If a stacker's forks catch on a rack while lowering, its lifting chains go slack and could jump off their wheels; this part must hold them in. It rides on the crosshead, which offers a flat 27 mm above the wheel axis, 50 mm to each side of the centre, with a screw head of 16 mm diameter and 10 mm height in the middle and an M6 thread 28 mm to the left and right of it. The two chain wheels are 136 mm in diameter and lie 55 to 95 mm out on each side; their chains are about 14 mm thick. Beyond the left wheel, from 98 to 122 mm, runs a 134 mm sheave with two 6 mm cables, which need the same guard. Loads are only those of a slack chain. One per truck, 200 a year.

A single folded strip can guard both wheels and the sheave, so I use 4 mm mild steel, 40 mm wide. It is shaped like a hat upside down: the middle lies on the crosshead's flat, two risers stand 5 mm inside the wheels, and a wing runs out over each wheel.

The wings' undersides lie 71 mm above the axis. That is 3 mm over the chain wheels and 4 mm over the sheave, less than the thickness of a chain or a cable, so neither can climb out. The left wing runs on to 122 mm to cover the whole sheave; the right one ends with its wheel at 95 mm.

Two M6 screws, 56 mm apart, hold the strip and stop it turning into the wheels. A 20 mm hole clears the screw head in the middle. Holes and outline are laser-cut, then the wings are folded before the middle.

The model, in build123d:

```python
"""Chain keeper. Lies so close over the rims of the wheels and the sheave that a slack chain or cable can't leave its groove."""

from build123d import *

SIDES = (-1, 1)  # right, left
UP = (0, 0, 1)
AHEAD = (1, 0, 0)
LEFT = (0, 1, 0)
CUT = Mode.SUBTRACT
CLEAR = {3: 3.4, 4: 4.5, 5: 5.5, 6: 6.6, 8: 9, 10: 11, 12: 13.5, 16: 17.5}  # ISO 273, medium


def at(point, way=UP):
    """A place whose z axis points that way; a screw there has its head on that side."""
    way = Vector(way).normalized()
    across = Vector(LEFT) if abs(way.X) > 0.7 else Vector(AHEAD)
    return Plane(point, x_dir=across - way * across.dot(way), z_dir=way).location


CROSSHEAD_HALF = 50
CROSSHEAD_FLAT = 27
CHAIN_Y = 75
WHEEL_RIM = 136
WHEEL_WIDE = 40
JOURNAL_END = CHAIN_Y + WHEEL_WIDE / 2
SHEAVE_WIDE = 24
SHEAVE_Y = JOURNAL_END + 3 + SHEAVE_WIDE / 2
KEEPER_T, KEEPER_WIDE, KEEPER_GAP = 4, 40, 3
KEEPER_SCREWS = [at((0, side * 28, CROSSHEAD_FLAT + KEEPER_T)) for side in SIDES]


def boss(d, z0, z1, places=(Location(),), mode=Mode.ADD):
    with Locations(*[place * Pos(0, 0, (z0 + z1) / 2) for place in places]):
        Cylinder(d / 2, abs(z1 - z0), mode=mode)


def holes(places, d, depth=30, start=0):
    """Holes along the shanks of the screws that stand at those places."""
    boss(d, -start, -depth, places, CUT)


def outline(corners, radius=0):
    """A face through corners (u, v) or (u, v, radius)."""
    with BuildSketch() as sketch:
        Polygon(*[corner[:2] for corner in corners], align=None)
        for corner in corners:
            if size := (corner[2] if len(corner) > 2 else radius):
                fillet(sketch.vertices().sort_by_distance((*corner[:2], 0))[0], size)
    face = sketch.face()
    return face if face.normal_at().Z > 0 else -face


def folded(corners, thickness, radius):
    """The section of a folded sheet, which lies to the left of the line through the corners."""
    points = [Vector(*corner) for corner in corners]
    inward = [Vector(UP).cross((b - a).normalized()) for a, b in zip(points, points[1:])]
    mitres = [inward[0], *[(a + b) / (1 + a.dot(b)) for a, b in zip(inward, inward[1:])], inward[-1]]
    inner = [point + mitre * thickness for point, mitre in zip(points, mitres)]
    radii = [(0, 0), *[(radius + thickness, radius) if a.cross(b).Z > 0 else (radius, radius + thickness) for a, b in zip(inward, inward[1:])], (0, 0)]
    return outline([(p.X, p.Y, r) for p, (r, _) in zip(points, radii)] + [(p.X, p.Y, r) for p, (_, r) in zip(inner, radii)][::-1])


top, riser = WHEEL_RIM / 2 + KEEPER_GAP, CROSSHEAD_HALF
with BuildPart() as keeper:
    with BuildSketch(Plane.YZ):
        add(folded([(-JOURNAL_END, top), (-riser, top), (-riser, CROSSHEAD_FLAT), (riser, CROSSHEAD_FLAT), (riser, top), (SHEAVE_Y + SHEAVE_WIDE / 2, top)], KEEPER_T, KEEPER_T))
    extrude(amount=KEEPER_WIDE / 2, both=True)
    holes(KEEPER_SCREWS, CLEAR[6])
    holes([at((0, 0, CROSSHEAD_FLAT + KEEPER_T))], 20)  # round the screw head in the middle of the crosshead's flat

result = keeper.part
```
